A toothed belt pulls a small aluminium carriage that moves a rack of milk cups. This piece fixes the belt to the carriage.

- Datum: the belt's centre line, at the middle of the carriage's flat top.
- The belt is 6 mm wide, 1.33 mm thick over its teeth, with 2 mm pitch. It lies teeth up in a groove 6.4 mm wide and 1 mm deep, which runs the length of the carriage.
- The top may be drilled and tapped beside the groove.
- Pull: 41 N either way, if the motor stalls.
- The belt's return run passes 11 mm above the carriage's top.
- A sensor flag's foot begins 13 mm to one side of the centre line.
- The belt must come loose for replacement without special tools.
- 100 a year.

The groove is 0.33 mm shallower than the belt, so a flat plate screwed down onto the carriage nips the belt by a quarter of its thickness, the same every time. No tooth profile has to be machined.

The plate is 24 mm long and covers twelve teeth. It touches only their tips, so friction alone holds the belt. Flattened, the tips are about 0.8 mm wide, 12 x 0.8 x 6 = 58 mm² in all. Belt rubber with a modulus of about 7 MPa, nipped by a quarter, presses back with 1.75 MPa, or 100 N. At a friction of 0.3 on the plate and on the groove's floor, that grips with 2 x 0.3 x 100 = 60 N, about 1.5 times the pull. These values are estimates, and rubber relaxes, so the first carriage is to be pulled with 41 N after its belt has been clamped for a week. If the belt slips, a longer plate takes in more teeth.

The plate is laser-cut from 2 mm steel, tumbled and zinc plated.

Four M3 screws stand at the corners of a 14 x 11 mm rectangle. Their 5.5 mm from the centre line leaves 0.8 mm of carriage between thread and groove, and keeps the plate short between the rows. At 18 mm wide it ends 4 mm before the flag's foot. With button heads the stack is under 4 mm high, well below the return run. Four screws out, and the belt is free.

The model, in CadQuery:

```python
"""Belt clamp."""

import cadquery as cq

M3_FIT = 3.4
CLAMP, CLAMP_SCREWS = (24, 18), [(x, y) for x in (-7, 7) for y in (-5.5, 5.5)]
BRACKET_T = 2

clamp = (
    cq.Workplane("XY")
    .box(*CLAMP, BRACKET_T, centered=(True, True, False))
    .edges("|Z")
    .fillet(2)
    .cut(cq.Workplane("XY").pushPoints(CLAMP_SCREWS).circle(M3_FIT / 2).extrude(BRACKET_T))
)

result = clamp
```
